The outer end of each brush roller in our pool robot needs a plain bearing in the plastic side cheek. There are two per robot, so 40,000 a year.

Measure from the cheek's outer face. The cheek is 4.8 to 5.0 mm thick, as its inner face has draft, and has a 20 mm hole. From the outer face a slot 3.3 mm wide and 2 mm deep runs radially out of the hole. The roller's journal is acetal, 15 mm in diameter at its outer end and 14.8 mm at its inner end, for draft. A shoulder on it stands 2.8 mm outside the datum, and the roller's end face 6.5 mm inside it.

The journal turns at 68 rpm under about 140 N, and up to 330 N in a jam. Pool water and fine sand get in; nobody will grease it. The bearing goes in from outside and must neither turn nor come out.

At 68 rpm a 15 mm journal slides at only 0.05 m/s, so a water-lubricated plastic bush will do. I choose moulded acetal. Acetal on acetal is not the best wearing pair, but the pressure is low: 330 N over 15 x 8.2 mm, the bore less its chamfer, is 2.7 MPa. The journal's taper loads the outer end first; even if only half the length carries until it wears in, that is 5.4 MPa, which acetal stands.

The bore is 15.3 mm, which leaves play for water and fine grit. A 25 mm flange, 2.5 mm thick, rests on the cheek and stays 0.3 mm clear of the journal's shoulder. The inner end stays 0.3 mm clear of the roller.

No screw is needed. A ring barb stands 0.33 mm beyond the hole's edge and springs out behind the cheek, 5.1 mm from the flange, so it clears even the thickest part. Pushing it in squeezes the ring by about 3 %. A key 3 mm wide and 1.8 mm deep sits in the slot and stops rotation.

CAD program (build123d, mm):

```python
"""Brush bearing. Snaps into the cheek of the chassis with a ring barb; a key keeps it from turning.
z points outward, and z = 0 lies 1 mm inside the cheek's outer face."""

import math
from build123d import *

DRAFT = 0.6  # default angle of the helpers below; this bearing's bore and key have no draft
BUSH_FLANGE = 3
PLAY = 0.3
JOURNAL_D, BEARING_D, BEARING_IN, BEARING_CATCH, BEARING_KEY = 15, 20, -5.2, -4.1, 3


def lean(length, angle=DRAFT):
    return length * math.tan(math.radians(angle))


def shape(points, plane=Plane.XY, radius=0):
    """A sketch of straight lines, its corners rounded."""
    face = Face(Wire.make_polygon(points))
    return plane * (face.fillet_2d(radius, face.vertices()) if radius else face)


def oblong(x0, x1, half, radius, z=0, y=0):
    return shape([(x0, y - half), (x1, y - half), (x1, y + half), (x0, y + half)], Plane.XY.offset(z), radius)


def turn(points, mode=Mode.ADD):
    """Revolves a profile of (radius, height) about z."""
    return revolve(shape(points, Plane.XZ), Axis.Z, mode=mode)


def block(x0, x1, y0, y1, z0, z1, angle=DRAFT, radius=0):
    """A drafted block, rib or pocket, that narrows from z0 toward z1."""
    t, half, y = lean(abs(z1 - z0), angle), abs(y1 - y0) / 2, (y0 + y1) / 2
    ends = oblong(x0, x1, half, radius, z0, y), oblong(x0 + t, x1 - t, half - t, radius and radius - t, z1, y)
    return Solid.make_loft([end.outer_wire() for end in ends], ruled=True)


bore, seat, top = JOURNAL_D / 2 + PLAY / 2, BEARING_D / 2 - 0.02, BUSH_FLANGE + 0.5
with BuildPart() as bearing:
    turn([(bore, BEARING_IN), (seat - 0.2, BEARING_IN), (seat + 0.35, BEARING_CATCH - 0.15), (seat + 0.35, BEARING_CATCH), (seat, BEARING_CATCH), (seat, 1),
          (12.5, 1), (12.5, top), (bore + 0.5, top), (bore, top - 0.5)])
    add(block(seat - 1, 12.2, -BEARING_KEY / 2, BEARING_KEY / 2, 1, -0.8, 0))

result = bearing.part
```
